The foot of a charger is hidden by a sheet cover of about 2.2 kg, held by two screws at the back. Each screw needs something to hold it; that is this part, which stands on the steel base plate.
- Datum: the plate's top face and its rear edge.
- The inner face of the cover's skirt is upright, 8.5 mm behind the edge. It has a 6 mm hole for an M5 screw, 18 mm above the plate's top.
- The cover's roof is 32.5 mm above the plate.
- An M12 anchor stands 50 mm to one side of the screw and 30 mm ahead of the edge.
- With the cover on, nobody can reach behind the skirt.
- It sees rain and dirt at ground level, and little load beyond knocks on the cover.
- Quantity: 4,000 a year.

The screw sits beyond the edge of the plate, so the tab has to reach out to it. An angle folded from 2 mm S235 does so: its 35 mm foot lies on the plate for 26.5 mm, where it is welded, and bridges the last 8.5 mm to the skirt. The upright then backs the skirt flat, and tightening the screw doesn't dent the cover.

The upright is 28 mm high. That leaves 4.5 mm under the cover's roof and nearly 7 mm of steel above the hole. The tab is 30 mm wide and keeps well clear of the anchor.

A thread cut in 2 mm sheet would have only 2.5 turns of M5. The hole is therefore 6.4 mm, for a pressed-in nut on the inner side, which needs no holding when the cover is on.

Laser cutting and one fold need no special tool.

The part in CadQuery (millimetres):

```python
"""Cover tab. z = 0 is the plate's top; y = 0 is the inner face of the skirt, 8.5 behind the plate's rear edge. TAB_SCREW_Z counts from the plate's underside."""

import cadquery as cq

STOUT = 2
FOOT_T = 6
TAB_SCREW_Z = 24
CLINCH = {3: (4.2, 6.3, 1.5), 4: (5.4, 7.9, 2), 5: (6.4, 8.7, 2), 6: (8.7, 11, 4)}  # hole, body, height

# the inside radius is one thickness
inner = STOUT
outer = inner + STOUT

tab = (
    cq.Workplane("YZ")
    .moveTo(-35, 0)
    .lineTo(-outer, 0)
    .tangentArcPoint((0, outer), relative=False)
    .lineTo(0, 28)
    .lineTo(-STOUT, 28)
    .lineTo(-STOUT, outer)
    .tangentArcPoint((-outer, STOUT), relative=False)
    .lineTo(-35, STOUT)
    .close()
    .extrude(15, both=True)
    .faces(">Y")
    .workplane(origin=(0, 0, TAB_SCREW_Z - FOOT_T))
    .hole(CLINCH[5][0])
)

result = tab
```
